Each of a truck's two hollow fork tines needs its open end closed, so 600 pieces a year. The tine is an inverted steel channel, 150 mm wide with 7.9 mm walls and outer corner radii of 22.9 mm; at its end it is 41 mm deep. Take the middle of its top edge as datum. The part carries a barrel sensor with an M12 × 1 thread, 17 mm down on the centre line, which looks forward. A foam bumper, 140 mm wide, is glued to the front, and its 4 mm lead must pass back into the tine 56 mm toward the truck's middle and 27 mm down. The tines are mirror images of each other. If the truck drives its forks into a wall, each tip takes about 1.05 kN through the foam.

A flat plate closes the channel, gives the foam a smooth bed and holds the sensor. It is laser cut from 6.35 mm S235 to the tine's own outline, 150 × 41 mm, so it can be welded round the edge.

The lower edge is free, so take the push as bending the plate from the channel's top wall, over 33 mm. That gives 1050 × 16.5 = 17 300 N mm on a section of 134 × 6.35²/6 = 900 mm³: 19 MPa.

The thickness also allows about six turns of the M12 × 1 thread, so the sensor screws straight into the plate and can be set in depth before it is locked.

An 8 mm hole passes the bumper's lead. It is off centre, but both holes go straight through and the faces are alike. Turned over, the same piece fits the opposite tine.

The part in OpenSCAD (millimetres):

```openscad
// Tip plate. Caps the tine. Turned over, it serves the other side.
//
// Heights (y) count from the floor with the forks down: the middle of the tine's top edge is at (0, 115).

$fn = 96;

PLATE_6 = 6.35;
PLATE_8 = 7.94;
SENSOR_D = 12;
TINE_W = 150;
FORK_TOP = 115;
TINE_BEND = 15;
CONDUIT_Z = 88;
TIP_Z = 74;
TIP_SENSOR_Z = 98;
EDGE_LEAD = [56, CONDUIT_Z];

eps = 0.01;

// A rectangle with its two top corners rounded.
module outline() {
    radius = TINE_BEND + PLATE_8;
    intersection() {
        translate([-TINE_W / 2, TIP_Z])
            square([TINE_W, FORK_TOP - TIP_Z]);
        hull() {
            translate([-TINE_W / 2, TIP_Z - radius])
                square([TINE_W, radius]);
            for (side = [-1, 1])
                translate([side * (TINE_W / 2 - radius), FORK_TOP - radius])
                    circle(r = radius);
        }
    }
}

module hole(position, d) {
    translate([position[0], position[1], -eps])
        cylinder(d = d, h = PLATE_6 + 2 * eps);
}

module tip() {
    difference() {
        linear_extrude(height = PLATE_6)
            outline();
        hole([0, TIP_SENSOR_Z], SENSOR_D);
        hole(EDGE_LEAD, 8);
    }
}

tip();
```
